- Job: on the left of each track of a 7.8 t excavator, carry the front idler's slide bars ahead of the track beam.
- Datum: x from the slewing axis (front negative), y from the track's middle, z from the ground; mm.
- Track beam: outer wall at y −130, ending at x −615. Its first roller's M20 bolt, at x −585, z 168, also passes through this part.
- Idler axle: x −860, z 305. Two slide bars, x −940 to −650, fix to this part's face at y −130, at z 223 to 243 and 356 to 376.
- A chain side plate is held against the same face by M16 bolts at x −860 and −722, z 168.
- Track shoes pass below at z 30, above at z 580 and in front at x −1,123.
- Load: 19 kN upward at the axle when the machine rocks onto its idlers; sideways knocks from stones.
- Mud and rubble; 1,200 a year.

The part is a cantilever, 245 mm from the beam's end to the axle. I make it from 10 mm S355 plate, laser cut and bent once, then welded to the beam. It laps the beam's wall by 145 mm, which gives long weld seams and takes in the first roller's bolt through a 22 mm hole.

The upright web runs from z 85 to the bend at z 390. The load bends it with 19 kN × 245 mm = 4.7 kNm, about 30 MPa over 305 mm of depth. Sideways, a flat plate would be far weaker, so the top is folded inward at 45° to stiffen that edge.

The lower edge stays 55 mm above the shoes along their level run and 36 mm at its front corner, where they begin to climb round the idler. Both its ends are cut off at a slant. Two 17.5 mm holes pass the chain plate's bolts. The face at y −130 is flat over the whole height of the slide bars, so they weld straight on.

CAD program (OpenSCAD, mm):

```openscad
// Left idler guard.

$fn = 96;

RAIL_IN = 35;
RAIL_OUT = 38;
SHOE_T = 10;
GROUSER_H = 20;
ROLLER_D = 130;
ROLLER_X = [-585, -105, 280, 665, 1050];
ROLLER_Z = GROUSER_H + SHOE_T + RAIL_OUT + RAIL_IN + ROLLER_D / 2;
BEAM_W = 130;
BEAM_T = 10;
GUARD_BOLTS = [-860, -722];
BEND = 45;
BEND_R = 30;

eps = 0.01;

function arc(c, r, from, to, n = $fn / 8) =
    [for (i = [0:n]) let (a = from + (to - from) * i / n) c + r * [cos(a), sin(a)]];

// Bent plate, its top leaning in over the beam
module plate() {
    bend_centre = [-BEAM_W + BEND_R, 390 - BEND_R * tan(BEND / 2)];

    translate([-720, 0, 0])
        rotate([90, 0, 90])
            linear_extrude(height = 1000, center = true)
                polygon(concat(
                    [[-BEAM_W, 85]],
                    arc(bend_centre, BEND_R, 180, 180 - BEND),
                    [
                        [-78, 442],
                        [-78 - BEAM_T * cos(BEND), 442 + BEAM_T * sin(BEND)]
                    ],
                    arc(bend_centre, BEND_R + BEAM_T, 180 - BEND, 180),
                    [[-BEAM_W - BEAM_T, 85]]
                ));
}

module side_view() {
    rotate([90, 0, 0])
        linear_extrude(height = 400, center = true)
            polygon([[-975, 150], [-915, 85], [-600, 85], [-470, 150], [-470, 500], [-975, 500]]);
}

module hole(x, d) {
    translate([x, -BEAM_W + eps, ROLLER_Z])
        rotate([90, 0, 0])
            cylinder(h = BEAM_T + 2 * eps, d = d);
}

difference() {
    intersection() {
        plate();
        side_view();
    }

    // Bolt holes and the hole for the first roller
    for (x = GUARD_BOLTS)
        hole(x, 17.5);
    hole(ROLLER_X[0], 22);
}
```
